- Side of a 2,800 mm belt conveyor, the same on left and right. Datum: the near end, at floor level.
- Belt top at 930 mm.
- Idler axle, 20 mm with 16 mm flats: x 65, height 887, movable 25 mm each way, lifted out upwards. Its tensioning bolt sits in a lug, 30 mm square and 12 mm thick, welded to the rail's outer face from x 110 at the same height.
- Drive drum with a 32 mm collar: x 2,682, height 887, also lifted out upwards. Bearing on two M14, 99 mm apart, tilted 25°.
- Eleven roller axles on M8 bolts, evenly between, height 897.
- Posts: M8 at x 785 and 2,015. Brace: M10 at 1,330 and 1,470. Gearmotor: M10 at 2,340 and 2,440. All at height 770.
- Stop bar: M8 at x 2,760, heights 870 and 906.
- Earth lead: M6 at x 2,240, height 750.
- Guard and light sensors screw into the top edge with M5.
- Carries 2.45 kN centred at x 2,350.
- 16 a year.

Nearly every bought part of the conveyor hangs on this rail, so one flat plate with all the holes in it keeps them in line. It is S235, 10 mm thick: enough for M14 threads, and for M5 threads in its top edge.

The parked load sits 335 mm beyond the last post. With a height of 203 mm the rail sees 2,450 × 335 / (10 × 203² / 6) = 12 MPa. Its top stands 3 mm above the belt.

The drum's slot is open at the top and 36 mm wide. The idler drops in through a 21 mm opening and slides back along a 16.5 mm slot that holds its flats. Both come out with the rails in place.

The plate is 2,796 mm long, 2 mm short at each end. It is laser-cut, drilled and tapped. The idler's lug is a separate piece, not in the model; it is welded on afterwards, to whichever face will be the outer one, so the plate itself is the same for left and right. The edges are chamfered, except where the idler seats.

The model, in build123d:

```python
"""Short side rail."""

import math
from build123d import *

def row(pitch, count, middle=0):
    return [middle + pitch * (k - (count - 1) / 2) for k in range(count)]


def polar(radius, degrees):
    return radius * math.cos(math.radians(degrees)), radius * math.sin(math.radians(degrees))


X, Y, Z = Vector(1, 0, 0), Vector(0, 1, 0), Vector(0, 0, 1)
BOTH = (-1, 1)
ON_BASE = (Align.CENTER, Align.CENTER, Align.MIN)
EDGE_BREAK = 0.5  # by 45 degrees, on the cut edges that hands and cables meet
CLEAR = {4: 4.5, 5: 5.5, 6: 6.6, 8: 9, 10: 11, 12: 13.5, 16: 17.5, 20: 22}  # ISO 273 medium
TRACK_Y = 190  # the parked load's middle; this and LANE_START are measured along the lane, from the middle of the gantry above it
LOCK_PIN = (20, 68, 12)
LOAD_L = 800
LANE_START = -9650
BELT_TOP = 930
ZONE, ZONES, SECTIONS = 749, 5, 2  # two sections of five belts, 749 each, lead up to this conveyor
SECTION_L = ZONE * ZONES
PICKUP_L = 2800
UPRIGHT_BOLT_Z = 770
PICKUP_UPRIGHTS = row(1230, 2, PICKUP_L / 2)
SHEAR_BOLTS = row(140, 2)
SIDE_T = 10
SIDE_Z = 730
SIDE_TOP = 933
SIDE_GAP = 4
BELT_T = 3
DRUM_D = 80
DRUM_INSET = 65
DRUM_Z = BELT_TOP - BELT_T - DRUM_D / 2
JOURNAL_COLLAR = 32
FLANGE_UNIT = dict(length=130, w=68, bolts=99, hole=16, foot=13, hub=27, rim=34, ring=(1.7, 35.8), middle=16)  # UCFL205
FLANGE_TILT = -25  # the bolt toward the far end is the lower one
FLANGE_BOLTS = [polar(s * FLANGE_UNIT["bolts"] / 2, FLANGE_TILT) for s in BOTH]
AXLE_D = 20
AXLE_FLATS = 16
LONG_TAKE_UP = (25, 80)
ROLLER_D = 60
ROLLER_PITCH = 220  # three rollers or more lie under a skid, with 1.7 kN each at most
ROLLER_Z = BELT_TOP - BELT_T - ROLLER_D / 2
PICKUP_DRUM = PICKUP_L - 118
STOP_BAR_Z = 888
STOP_BAR_SCREWS = row(36, 2)
STOP_BAR_Y = TRACK_Y + (LOAD_L + LOCK_PIN[0]) / 2 - LANE_START - SECTIONS * SECTION_L  # two pins in the bar stop the load with its middle at x 2,350
ZONE_CHAIN = dict(pitch=12.7, roller=8.51, inner=7.75, plate=11.8, wide=14.5)  # ISO 606 08B-1
TWIN_TEETH = 18
TWIN_R = ZONE_CHAIN["pitch"] / 2 / math.sin(math.pi / TWIN_TEETH)
RIDER, RIDER_BACK, RIDER_DROP = (40, 80), 450, 90  # a chain tensioner, for rails with more than one drum; this one has none
RIDER_Z = DRUM_Z - TWIN_R + (ZONE_CHAIN["plate"] + RIDER[0]) / 2
MOTOR_SPAN, MOTOR_SLANT = 30 * ZONE_CHAIN["pitch"], 50
MOTOR_BACK = polar(MOTOR_SPAN, MOTOR_SLANT)[1]
LANE_EARTH = (MOTOR_BACK + 150, 750)
MOTOR_PLATE_BOLTS = row(100, 2)
GUARD_SCREW = 180
DROP_BACK = 255
PICKUP_GUARD_L, PICKUP_GUARD_Y = 700, PICKUP_DRUM - DROP_BACK
PICKUP_EYES = row(620, 2, PICKUP_GUARD_Y)  # one slows the belt, one sees the load at the pins
EYE_SCREWS = row(30, 2)


def at(x=0, y=0, z=0, up=Z, along=None):
    """A place whose own z points along up, and whose own x points along along."""
    return Location(Plane((x, y, z), x_dir=along or (Y if abs(up.X) > 0.9 else X), z_dir=up))


def boss(d, length, spots=((0, 0, 0),), way=Z, mode=Mode.ADD):
    """Cylinders that start at the spots and run along way."""
    with Locations(*[at(*spot, up=way) for spot in spots]):
        Cylinder(d / 2, length, align=ON_BASE, mode=mode)


def bore(d, depth, spots=((0, 0, 0),), way=Z):
    boss(d, depth, spots, way, Mode.SUBTRACT)


def break_edges(sheet, thick, size, left=lambda edge: False):
    """Chamfers both sides of each cut in a sheet, but for the edges that are left square; a size of 0 gives it as it comes off the laser."""
    if size:
        across = lambda edge: abs(edge.length - thick) < 0.01
        cuts = sheet.faces().filter_by(lambda face: any(across(edge) for edge in face.edges()))
        chamfer([edge for edge in cuts.edges() if not across(edge) and not left(edge)], size)


def guard_screws(length, middles=(0,)):
    return [y for middle in middles for y in row(length - 2 * GUARD_SCREW, 2, middle)]


def rollers(idlers, drums):
    """The carrying rollers, evenly spaced between each idler and its drum."""
    span = drums[0] - idlers[0]
    gaps = round(span / ROLLER_PITCH)
    return [y for idler in idlers for y in row(span / gaps, gaps - 1, idler + span / 2)]


def side_rail(length, idlers, drums, take_up, holes, screws, eyes, edge_break):
    """A side plate; its own x runs along the lane, and its own y is the height above its lower edge. Drums and idlers lift out of its slots."""
    axis, top, slack = DRUM_Z - SIDE_Z, SIDE_TOP - SIDE_Z, take_up[0] + AXLE_D - 1
    bearings = [(y + dy, DRUM_Z + dz) for y in drums for dy, dz in FLANGE_BOLTS]
    motor, earth = [(drums[-1] - MOTOR_BACK + dy, UPRIGHT_BOLT_Z) for dy in MOTOR_PLATE_BOLTS], (drums[-1] - LANE_EARTH[0], LANE_EARTH[1])
    with BuildPart() as rail:
        with BuildSketch():
            with Locations((SIDE_GAP / 2, 0)):
                Rectangle(length - SIDE_GAP, top, align=Align.MIN)
            with Locations(*[(y + slack, axis) for y in idlers]):
                RectangleRounded(slack + take_up[0] + AXLE_D / 2, AXLE_FLATS + 0.5, 2, align=(Align.MAX, Align.CENTER), mode=Mode.SUBTRACT)
                Rectangle(AXLE_D + 1, top, align=(Align.MAX, Align.MIN), mode=Mode.SUBTRACT)
            with Locations(*[(y, top) for y in drums]):
                SlotCenterToCenter(2 * (top - axis), JOURNAL_COLLAR + 4, rotation=90, mode=Mode.SUBTRACT)
        extrude(amount=SIDE_T)
        break_edges(rail, SIDE_T, edge_break, left=lambda edge: all(abs((edge @ t).Y - axis) < AXLE_D / 2 for t in (0, 0.5, 1)))  # the idlers' shoulders seat there
        for y in drums[1:]:
            with BuildSketch():
                with Locations((y - RIDER_BACK, RIDER_Z - RIDER_DROP / 2 - SIDE_Z)):
                    SlotCenterToCenter(RIDER_DROP, CLEAR[10], rotation=90)
            extrude(amount=SIDE_T, mode=Mode.SUBTRACT)
        for d, spots in ((CLEAR[8], [(y, ROLLER_Z) for y in rollers(idlers, drums)]), (14, bearings), (10, motor), (6, [earth]), *holes):
            bore(d, SIDE_T, [(y, z - SIDE_Z, 0) for y, z in spots])
        bore(5, 15, [(y, top, SIDE_T / 2) for y in screws + [eye + dy for eye in eyes for dy in EYE_SCREWS]], -Y)
    return rail.part


PICKUP_GUARD_SCREWS = guard_screws(PICKUP_GUARD_L, [PICKUP_GUARD_Y])
edge_break = EDGE_BREAK

screws = [(y, UPRIGHT_BOLT_Z) for y in PICKUP_UPRIGHTS] + [(STOP_BAR_Y, STOP_BAR_Z + dz) for dz in STOP_BAR_SCREWS]
holes = [(CLEAR[8], screws), (10, [(PICKUP_L / 2 + dy, UPRIGHT_BOLT_Z) for dy in SHEAR_BOLTS])]

result = side_rail(PICKUP_L, [DRUM_INSET], [PICKUP_DRUM], LONG_TAKE_UP, holes, PICKUP_GUARD_SCREWS, PICKUP_EYES, edge_break)
```
